- Three motor leads, each 2 mm across and side by side at a 2.5 mm pitch, pass through a slot in an aluminium frame. They must not chafe on its edges, even when pulled taut.
- Slot: 14 x 6 mm with round ends. The wall is 5.0 mm thick at the slot's middle and 5.4 at its ends, because the inside is a round bore.
- On the outer face a cast box covers the slot. It has a recess 16.6 x 8.6 and 0.8 deep over it, and can hold the part down.
- The box has its own seal, so this part needn't be tight.
- Oil vapour and warmth from the winding reach it.
- One a motor, 20,000 a year.

The edge to fear is the inner one, where a taut lead turns along the bore. A liner flush with the wall would leave it bare, so the bush is 6 mm long and stands 0.6 mm proud at the slot's ends and 1.0 in the middle.

It is moulded in NBR, which withstands oil and gives under the lead. The wall is 1 mm and leaves a passage of 12 x 4 at the top, ample for three leads that span 7 mm. Inside and outside taper by 1° toward the bore: the bush drops into the slot easily and leaves its mould the same way.

A collar of 16 x 8, 0.8 thick, rests on the frame and fills the depth of the box's recess. It can't fall inward, and the box keeps it from lifting, so no glue is needed.

The model, in CadQuery:

```python
"""Lead bush. Lines the frame's slot; its collar lies in a recess under the connector box."""

import cadquery as cq

LEAD_SLOT_L = 14
LEAD_SLOT_W = 6
BUSH_WALL, BUSH_L, BUSH_COLLAR, BUSH_COLLAR_T = 1, 6, 1, 0.8  # the bush reaches past the slot's inner edge


def level(z):
    return cq.Workplane("XY", origin=(0, 0, z))


collar = (
    level(0)
    .slot2D(LEAD_SLOT_L + 2 * BUSH_COLLAR, LEAD_SLOT_W + 2 * BUSH_COLLAR)
    .extrude(BUSH_COLLAR_T)
)
sleeve = level(0).slot2D(LEAD_SLOT_L, LEAD_SLOT_W).extrude(-BUSH_L, taper=1)
bore = (
    level(BUSH_COLLAR_T)
    .slot2D(LEAD_SLOT_L - 2 * BUSH_WALL, LEAD_SLOT_W - 2 * BUSH_WALL)
    .extrude(-BUSH_L - BUSH_COLLAR_T, taper=1)
)
bush = collar.union(sleeve).cut(bore)

result = bush
```
